One panel a year carries the radio of a combat robot, shielded from shock by four rubber mounts with M6 threads at ±88 across and ±25 along from its centre. It has to hold a circuit board of 84 × 56 with 3 mm screw holes on a 74 × 46 pattern, raised for its solder side, and a receiver of 44 × 30 × 14 without any screw holes, which is to be swapped in the pit and held down by a hook-and-loop pad and a 4.8 wide cable tie. The space between two frame bars, the front beam and the motors is 214 across and 88 along, and hard knocks come from every side.

Board and receiver lie side by side, since the space is wide and short. The panel is 200 × 74, which leaves it room to move on its rubber: 7 mm at each end, and 14 in all along the robot.

The board's pattern is centred 28 to one side and the receiver 48 to the other, with 12 between them. The board stands on standoffs, screwed from below through 3.4 holes. The mounts get 6.6.

The receiver has no holes, so the tie does the work. Two slots of 8 × 6 begin exactly at its long sides, and the tie drops straight down and pulls it on to the pad.

The panel is 3 mm 6061, laser-cut flat. It is tumbled afterwards, because a sharp slot edge would saw through the nylon tie under vibration.

The part in OpenSCAD (millimetres):

```openscad
// Radio panel.

$fn = 96;

// clearance holes, ISO 273
CLEAR_M3 = 3.4;
CLEAR_M6 = 6.6;
INNER = 3;
PANEL_R = 8;
RADIO_PANEL_W = 200;
RADIO_PANEL_L = 74;
RADIO_MOUNT_PITCH = [176, 50];
RADIO_AT = [28, 0];
RADIO_HOLES = [74, 46];
RECEIVER_AT = [-48, 0];
RECEIVER_SIZE = [44, 30, 14];
TIE_SLOT = [8, 6, 1];  // wide, high, radius

module grid(pitch, about = [0, 0]) {
    for (i = [1, -1], j = [1, -1])
        translate([about[0] + i * pitch[0] / 2, about[1] + j * pitch[1] / 2])
            children();
}

module rounded_rectangle(wide, high, radius) {
    offset(r = radius)
        square([wide - 2 * radius, high - 2 * radius], center = true);
}

module slots() {
    for (s = [1, -1])
        translate([RECEIVER_AT[0], s * (RECEIVER_SIZE[1] + TIE_SLOT[1]) / 2])
            rounded_rectangle(TIE_SLOT[0], TIE_SLOT[1], TIE_SLOT[2]);
}

module drillings() {
    grid(RADIO_MOUNT_PITCH) circle(d = CLEAR_M6);
    grid(RADIO_HOLES, RADIO_AT) circle(d = CLEAR_M3);
}

linear_extrude(height = INNER)
    difference() {
        rounded_rectangle(RADIO_PANEL_W, RADIO_PANEL_L, PANEL_R);
        slots();
        drillings();
    }
```
